Background: in a washdown robot, a gearbox tilts the tool through a lever. This hub joins the lever to the turning flange. 50 a year.

Requirements, measured outward from the flange-side face:
- It seats on a 70 mm ring with a 31.5 mm recess, 4 mm deep. Seven M6 × 45 screws on a 50 mm circle, at 45° steps, reach threads that begin 21 mm behind the face. A 6 mm dowel in the eighth place stands 7 mm proud.
- Screw heads are 10 mm across and 6 mm high.
- The lever, a 20 mm stainless plate, is welded to the hub's side between 5 and 25 mm.
- A 70 mm acetal cap with an M63 × 1.5 plug, 11 mm long, closes the outer end.
- 2 mm O-rings seal both ends against hot jets.
- Load: 1,000 N at 101 mm from the axis and 128 mm out, in any direction square to the axis.

The hub must weld to a stainless lever and live in caustic foam, so it is 316. It is rough-turned and welded to the lever first; only then are its faces, spigot, rebates and thread finished in two set-ups and its holes drilled. The weld lies over the thread relief, where the wall is only 3.25 mm, and over the first 4 mm of thread, and would pull finished fits out of true.

Its 70 mm diameter continues the ring below and the cap above without a step. The length of 33 mm adds up from the inside: a 12 mm floor, 6 mm for the screw heads, 3 mm of thread relief and 12 mm of thread. With the 12 mm floor, an M6 × 45 screw has 45 - 12 - 21 = 12 mm left in the flange, twice its diameter.

The bore is 61.4 mm. Heads on the 50 mm circle reach out to 60 mm, so they just pass, and the wall there stays 4.3 mm thick.

A 3 mm spigot centres the hub. The dowel's socket is a close 6.05 mm and 8 mm deep, so it sets the lever's angle without bottoming. At both ends a rebate 2 mm wide and 1.6 mm deep squeezes the O-ring by a fifth while the faces meet, steel on steel at the flange and steel on acetal at the cap.

The part in OpenSCAD (millimetres):

```openscad
// Lever hub. The flange-side face, from which the brief measures, lies at z = 14; z runs outward.

$fn = 192;

RELIEF = 3;
CORD = 2;  // O-rings, squeezed by a fifth
REBATE = 1.6;
DOWEL_PLAY = 0.05;
OUTPUT_CIRCLE = 50;
OUTPUT_PILOT = 31.5;
OUTPUT_ANGLES = [for (k = [1:7]) 45 * k];  // the eighth place has the dowel
PILOT_H = 3;
DOWEL_D = 6;
DOWEL_SOCKET = 8;
HUB_SCREW_CLEAR = 6.6;
HUB_D = 70;
HUB_Z = 14;
HUB_FLOOR = 12;
LEVER_HUB_TOP = 47;
CAP_THREAD = 63;
HUB_THREAD_DEPTH = 12;
HUB_BORE = 61.4;
FIT = 0.02;
LEAD_IN = 0.5;
eps = 0.01;

function polar(radius, angle) = [radius * cos(angle), radius * sin(angle)];

OUTPUT_HOLES = [for (angle = OUTPUT_ANGLES) polar(OUTPUT_CIRCLE / 2, angle)];
DOWEL_AT = [OUTPUT_CIRCLE / 2, 0];

// Bores along z, from z0 up to z1.
module holes(places, d, z0, z1) {
    for (place = places)
        translate([place[0], place[1], z0])
            cylinder(d = d, h = z1 - z0);
}

top = LEVER_HUB_TOP;

pilot = (OUTPUT_PILOT - FIT) / 2;
floor_z = HUB_Z + HUB_FLOOR;
land = HUB_D / 2 - CORD;
thread_end = top - HUB_THREAD_DEPTH;
relief_r = CAP_THREAD / 2 + 0.25;

difference() {
    rotate_extrude()
        polygon([
            [0, HUB_Z - PILOT_H],
            [pilot - LEAD_IN, HUB_Z - PILOT_H],
            [pilot, HUB_Z - PILOT_H + LEAD_IN],
            [pilot, HUB_Z],
            [land, HUB_Z],
            [land, HUB_Z + REBATE],
            [HUB_D / 2, HUB_Z + REBATE],
            [HUB_D / 2, top - REBATE],
            [land, top - REBATE],
            [land, top],
            [CAP_THREAD / 2, top],
            [CAP_THREAD / 2, thread_end],
            [relief_r, thread_end],
            [relief_r, thread_end - RELIEF],
            [HUB_BORE / 2, thread_end - RELIEF],
            [HUB_BORE / 2, floor_z],
            [0, floor_z]
        ]);
    holes(OUTPUT_HOLES, HUB_SCREW_CLEAR, HUB_Z - eps, floor_z + eps);
    holes([DOWEL_AT], DOWEL_D + DOWEL_PLAY, HUB_Z - eps, HUB_Z + DOWEL_SOCKET);
}
```
